Design the upper end of an outrunner motor's rotor. It joins shaft, magnet ring and propeller, and turns at up to 40,000 rpm with 0.04 N m. Heights are from the motor's foot.

- Shaft: 2.02 mm press seat, above a 2.8 mm collar whose top is at 11.0.
- Steel ring: 16.8 bore, 18.4 outside, upper end at 12.9.
- Twelve magnets inside the ring, 3.4 wide, upper ends at 10.55, inner faces on a 15.4 circle. They need even spacing and a stop.
- Fixed stator: 15.0 across, top at 10.3; its coils rise to 11.3 and leave an 8.6 circle free about the shaft.
- Propeller: sits at 14.0 on a 10 mm hub, with two M2 screws 5 mm apart that reach 2.5 down.
- The coils below need cooling air.
- 20,000 a year, used outdoors.

At this speed everything must run true to the shaft, so the bore and the skirt that centres the ring are turned in one holding, from aluminium 6061-T6.

The 2.0 mm bore is pressed onto the shaft until the hub meets the collar. The hub is 3 mm deep, which also gives the propeller screws their full 2.5 mm of thread. The hub is 8 mm across and dips inside the ring of coils, 0.3 mm clear of them all round. Outside the hub the underside rises to 11.8 mm and passes 0.5 mm over the coils.

The skirt is 16.83 mm across, a light press in the ring's 16.8 mm bore, and a flange stops on the ring's end. The skirt's inner face is 15.4 mm, in line with the magnets and 0.2 mm clear of the stator. Its lower end is milled into a comb: twelve pockets, 3.45 mm wide and 0.8 mm deep, space the magnets and stop their ends, so the assembler needs no jig.

Six rounded triangular vents pass through the web for air. Anodising protects the finished cap. A film 0.01 mm thick grows each face by about 0.005 mm, so the bore is turned to 2.01 mm and the skirt to 16.82 mm; once coated they measure the 2.0 and 16.83 mm that the two presses need.

The model, in CadQuery:

```python
"""Bell cap. Its skirt is pressed into the flux ring and ends in a comb, whose pockets space the magnets and stop them. Its hub stops on the shaft's collar."""

import cadquery as cq

SIDES = (-1, 1)
M2 = 2
BREAK = 0.2
TUBE_TOP = 10.3
STATOR_H = 4
STATOR_Z = TUBE_TOP - STATOR_H
POLES = 12
MAGNET_W = 3.4
MAGNET_H = 4.5
MAGNET_TOP = STATOR_Z + (STATOR_H + MAGNET_H) / 2
BELL_D, RING_Z, RING_H = 18.4, 5.7, 7.2
RING_WALL = 0.8  # enough iron to carry the magnets' flux below its knee
RING_ID = BELL_D - 2 * RING_WALL
CAP_Z, CAP_T, CAP_CHAMFER = RING_Z + RING_H, 1.1, 0.4
PROP_Z = CAP_Z + CAP_T
SKIRT_D, SKIRT_ID, COMB_H, POCKET_W = RING_ID + 0.03, 15.4, 0.8, MAGNET_W + 0.05
SKIRT_Z = MAGNET_TOP - COMB_H
HUB_D = 8
HUB_Z = 11
WEB_Z = 11.8
VENTS, VENT = 6, [(3.5, 0, 0.85), (7.6, -2.9, 1.1), (7.6, 2.9, 1.1)]
CAP_BORE = 2
PROP_SCREW_PITCH = 5

CAP_INSIDE = [(CAP_BORE / 2, HUB_Z), (HUB_D / 2, HUB_Z), (HUB_D / 2, WEB_Z), (SKIRT_ID / 2, WEB_Z), (SKIRT_ID / 2, SKIRT_Z)]
CAP_OUTSIDE = [(SKIRT_D / 2 - BREAK, SKIRT_Z), (SKIRT_D / 2, SKIRT_Z + BREAK), (SKIRT_D / 2, CAP_Z), (BELL_D / 2, CAP_Z), (BELL_D / 2, PROP_Z - CAP_CHAMFER), (BELL_D / 2 - CAP_CHAMFER, PROP_Z)]
PROP_SCREWS = [(0, s * PROP_SCREW_PITCH / 2) for s in SIDES]

cap = (
    cq.Workplane("XZ")
    .polyline([*CAP_INSIDE, *CAP_OUTSIDE, (CAP_BORE / 2, PROP_Z)])
    .close()
    .revolve(360, (0, 0, 0), (0, 1, 0))
)

pockets = (
    cq.Workplane("XY", origin=(0, 0, SKIRT_Z))
    .polarArray(SKIRT_ID / 2, 0, 360, POLES)
    .rect(SKIRT_D - SKIRT_ID + 1, POCKET_W)
    .extrude(COMB_H)
)
cap = cap.cut(pockets)

vent = (
    cq.Workplane("XY")
    .polyline([c[:2] for c in VENT])
    .close()
    .extrude(PROP_Z)
    .edges("|Z and <X")
    .fillet(VENT[0][2])
    .edges("|Z and >X")
    .fillet(VENT[1][2])
)
for i in range(VENTS):
    cap = cap.cut(vent.rotate((0, 0, 0), (0, 0, 1), (i + 0.5) * 360 / VENTS))

screws = cq.Workplane("XY").pushPoints(PROP_SCREWS).circle(M2 / 2).extrude(PROP_Z)
cap = cap.cut(screws)

result = cap
```
